A toggle keeps a circuit breaker's contacts closed by standing 5 mm past its centre. Two of these links, side by side, join its knee to the lever it hangs on.

- Pins: 30 mm apart. The hanger pin, 8.00 mm, must turn with the links; the knee pin, 7.94 mm, turns in them.
- Space for each link: 4.4 mm along the pins, between the toggle's 8 mm middle link and a roller.
- Stop: a fixed 6 mm pin bears on the link's edge in the closed position. Its axis lies 16 mm from the hanger pin toward the knee and 9.8 mm to the side.
- Load: the middle link pushes on the knee at 16° to these links, with an estimated 2.2 kN for the pair, and 6 kN during an 85 kA fault.
- Motion: 72° about the hanger pin, 15,000 times, greased.
- Yearly need: 6,000.

Two things are asked of this link: it carries half the toggle's thrust, and its edge sets how far the knee goes past centre.

The stop's surface lies 9.8 - 3 = 6.8 mm from the line between the pins. That makes the link 13.6 wide with straight sides. Both edges are alike, so it fits on either side of the toggle.

In a fault each link takes 3 kN. At the stop the sideways share bends it: 3 kN x sin 16° x 14 mm = 11.6 N m, or 94 MPa on 4 x 13.6. With 53 MPa of compression that makes about 150 MPa. The pins press on their bores with 3,000 / (8 x 4) = 94 MPa. So 4 mm is thick enough, and it leaves 0.4 of play in the space.

The edge hits the stop and the knee turns under load, so I use case-hardened 16MnCr5. At 6,000 a year a blanking die pays. The bores are ground after hardening: 7.98 grips the hanger pin, 8.00 lets the knee turn.

CAD program (OpenSCAD, mm):

```openscad
// Short link.

$fn = 96;

LINK_T = 4;
SHORT_LINK = 30;
LINK_R = 6.8;
SNUG = 0.02;
eps = 0.01;

module slot(length, width) {
    hull() {
        circle(d = width);
        translate([length, 0]) circle(d = width);
    }
}

module drill(y, d) {
    translate([0, y, 0])
        rotate([0, 90, 0])
            cylinder(d = d, h = LINK_T + 2 * eps, center = true);
}

// A flat piece, LINK_T thick along x
difference() {
    rotate([90, 0, 90])
        linear_extrude(LINK_T, center = true)
            slot(SHORT_LINK, 2 * LINK_R);
    drill(0, 8 - SNUG);
    drill(SHORT_LINK, 8);
}
```
